A small robot's battery bay holds rows of AA cells. This part takes the current from the minus end of a row and carries the spring that presses on the cells. Heights are from the cell's axis, depths from the bay's end wall.

- Slot against the wall, on the cells' side: 10.6 mm wide, 0.7 deep, open at the bottom and closed at +7.5 by a plastic deck 1.5 thick. Lips in front of the slot, from -2.7 up to the deck, cover 1 mm of the plate at each side and leave 8.2 open between them. The battery door's tongue reaches up to -6.3.
- Deck opening above the slot: 3.4 wide, from the wall to depth 1.0. Behind it stands a ridge from depth 1.0 to 2.2, with its top at +10.0.
- Spring: 0.6 wire, 5.7 outside, centred on the axis, pressing with 10 N. It must stay on the part.
- Wires or a 0.5 mm fuse lead are soldered on above the deck, without melting it.
- Current: up to 1.6 A. Dry rooms.
- 100,000 a year.

Everything here can come from one strip of 0.5 mm steel, stamped and nickel-plated so that it solders well and resists corrosion.

The plate is 10.4 mm wide and 13.4 high, which leaves 0.2 in the slot's width. Its shoulders stop 0.1 under the deck, so the cells can't push it upward. A 3 mm tag passes through the deck and is folded over the ridge with an inner radius of 0.5. The fold keeps the plate from dropping out, so no screw or glue is needed.

The ridge holds the tag 1 mm clear of the deck, and a 1.2 mm hole in the tag, 3.9 from the wall, takes the wire. The solder joint therefore sits over air. The tag still rests on the ridge, 1.1 from the hole's edge, and the steel carries heat there. Tag and wire should be tinned first and the iron kept on for a second or two at most. Even then the top of the ridge softens, because heat crosses 1.1 mm of steel in about a tenth of a second; in two seconds the softening goes some 0.4 deep. So the iron must not press the tag down, and the tag must be left alone until it has cooled.

For the spring, a collar 1 mm high is drawn up out of the plate. It is 4.5 outside, which is the spring's bore, and its rim is flared over the end coil. Corners are rounded to 0.6, but the two inner ones at the tag's root only to 0.3. At the root 0.6 is too much: the rounding is then 3.54 wide at the level of the deck's underside, and the opening is 3.4, so it bites 0.07 into each edge. With 0.3 it is 3.15 wide there. That leaves 0.12 at each side, and still 0.02 with the plate hard to one side.

The part in build123d (millimetres):

```python
"""Minus contact. Its origin is on the cell's axis at the end wall; y points up and z toward the cells.

CELL_Z and the other height constants count from the ground, 17.3 below the cell's axis.
The collar is drawn straight, as it is before the spring is put on and the rim is flared.
"""

import math
from build123d import *

UP = (Align.CENTER, Align.CENTER, Align.MIN)
WALL = 1.5
CELL_Z = 17.3
BAY_TOP = 24.8
DECK = BAY_TOP + WALL
PLATE_T, PLATE_W, PLATE_LOW, PLATE_HIGH, PLATE_R = 0.5, 10.4, 11.3, 24.7, 0.6
PLATE_TAG_W = 3
PLATE_ROOT_R = 0.3  # the inner corners at the tag's root, which reach into the deck's opening
PLATE_HOLE_D = 1.2
FOLD_R, FOLD_REACH, FOLD_HOLE_AT, RIDGE_Z = 0.5, 5.4, 3.9, DECK + 1  # each tag is folded over a ridge, which holds its solder clear of the deck
COLLAR_BORE = 4
COLLAR_H = 1


def polar(r, angle, about=(0, 0)):
    return about[0] + r * math.cos(math.radians(angle)), about[1] + r * math.sin(math.radians(angle))


def peg(place, d, h, mode=Mode.ADD):
    with Locations(place):
        Cylinder(d / 2, h, align=UP, mode=mode)


def bore(place, d, depth):
    peg(place, d, depth, Mode.SUBTRACT)


def sector(plane, r0, r1, a0, a1):
    with BuildSketch(plane) as sketch:
        with BuildLine():
            for r in (r0, r1):
                ThreePointArc(polar(r, a0), polar(r, (a0 + a1) / 2), polar(r, a1))
            for a in (a0, a1):
                Line(polar(r0, a), polar(r1, a))
        make_face()
    return sketch.sketch


def flat_tag(reach):
    """How far above the cells' level a point of the folded tag lies before folding."""
    return RIDGE_Z - FOLD_R - CELL_Z + math.pi / 2 * (FOLD_R + PLATE_T / 2) + reach - PLATE_T - FOLD_R


def contact_plate(folded):
    """A plate with its origin on the cells' level. Its shoulders stop under the deck, and its tag is pushed through and folded over."""
    with BuildSketch() as blank:
        with Locations((0, (PLATE_LOW + PLATE_HIGH) / 2 - CELL_Z)):
            RectangleRounded(PLATE_W, PLATE_HIGH - PLATE_LOW, PLATE_R)
        Rectangle(PLATE_TAG_W, flat_tag(FOLD_REACH), align=(Align.CENTER, Align.MIN))
        fillet(blank.vertices().group_by(Axis.Y)[-2].sort_by(Axis.X)[1:3], PLATE_ROOT_R)
        fillet(blank.vertices().group_by(Axis.Y)[-1], PLATE_R)
        with Locations((0, flat_tag(FOLD_HOLE_AT))):
            Circle(PLATE_HOLE_D / 2, mode=Mode.SUBTRACT)
    extrude(blank.sketch, PLATE_T)
    if folded:
        knee, centre = RIDGE_Z - FOLD_R - CELL_Z, PLATE_T + FOLD_R
        split(bisect_by=Plane((0, knee, 0), z_dir=(0, -1, 0)))
        extrude(sector(Plane.YZ.shift_origin((0, knee, centre)), FOLD_R, centre, -90, 0), PLATE_TAG_W / 2, both=True)
        with BuildSketch(Plane((0, RIDGE_Z - CELL_Z, 0), x_dir=(-1, 0, 0), z_dir=(0, 1, 0))) as tag:
            with Locations((0, centre)):
                Rectangle(PLATE_TAG_W, FOLD_REACH - centre, align=(Align.CENTER, Align.MIN))
            fillet(tag.vertices().group_by(Axis.Y)[-1], PLATE_R)
            with Locations((0, FOLD_HOLE_AT)):
                Circle(PLATE_HOLE_D / 2, mode=Mode.SUBTRACT)
        extrude(tag.sketch, PLATE_T)


folded = True

with BuildPart() as plate:
    contact_plate(folded)
    peg((0, 0, PLATE_T), COLLAR_BORE + PLATE_T, COLLAR_H)
    bore((0, 0, 0), COLLAR_BORE, PLATE_T + COLLAR_H)

result = plate.part
```
